Coolant must not reach the encoder at the back of our small servo motor. Please design the seal between the rear shield's flat face and the encoder cover; 20,000 a year, IP65, with metal near 100 °C.

From the motor's axis, the cover's rim is a square with flats at 29.7 mm (30 at the top), its corners cut off at 31.25 mm from the axis. Four M3 screws at (±18, ±18) pull the cover down. Three posts, 7 mm across at the foot, rise from the shield on a radius of 15 mm and pass through the joint. The shield's face is broken by four notches, 7.1 mm wide and open to the side, centred on (-17, 26.5) and every 90 degrees from there. Screw heads lie in them, 1 mm below the face. The cover's land runs round the inside of these notches and is 2.8 mm wide at its narrowest.

A flat sheet suits two flat faces. I cut it on a steel-rule die from 1 mm NBR, which stands oil and coolant. Its temperature limit is close to the 100 °C stated, so ageing should be tested.

The outline follows the cover's rim, 59.4 mm across the flats. Inside, a strip that followed the narrow land would be limp and easy to misplace. One round hole of 38.5 mm is enough: the posts reach 18.5 mm from the axis, which leaves 0.75 mm round them. The sheet then runs on over the notches and their sunk screw heads, where nothing squeezes it. It seals only on the land.

Four holes of 3.4 mm take the cover's screws and place the gasket. About 4.5 mm of rubber remains between each of them and the large hole, and 4.1 mm to the cut corner.

The part in FreeCAD (millimetres):

```python
"""Small cover gasket."""

import FreeCAD as App
import Part
from FreeCAD import Vector
from math import sqrt

half = 60 / 2  # flange square
pcd = 70
relief = 4.75  # room round the mounting bolts, along the body
cover_screws = ((18, 18), (-18, 18), (-18, -18), (18, -18))
CLEAR = 3.4
POST_R = 15
POST_D = 6.5
GASKET = 1

top = half + 0.2 - 0.5
side, slant = half - 0.3, (pcd / 2 - relief + 1) * sqrt(2)
right = [(slant - side, -side), (side, side - slant), (side, slant - side), (slant - top, top)]
points = [Vector(x, y, 0) for x, y in right] + [Vector(-x, y, 0) for x, y in right[::-1]]

gasket = Part.Face(Part.makePolygon(points + points[:1])).extrude(Vector(0, 0, GASKET))
upright = [e for e in gasket.Edges if e.BoundBox.ZLength > GASKET / 2]
gasket = gasket.makeFillet(3, upright)

gasket_hole = 2 * POST_R + POST_D + 2
holes = [Part.makeCylinder(gasket_hole / 2, GASKET + 2, Vector(0, 0, -1))]
for x, y in cover_screws:
    holes.append(Part.makeCylinder(CLEAR / 2, GASKET + 2, Vector(x, y, -1)))

result = gasket.cut(holes)
Part.show(result)
```
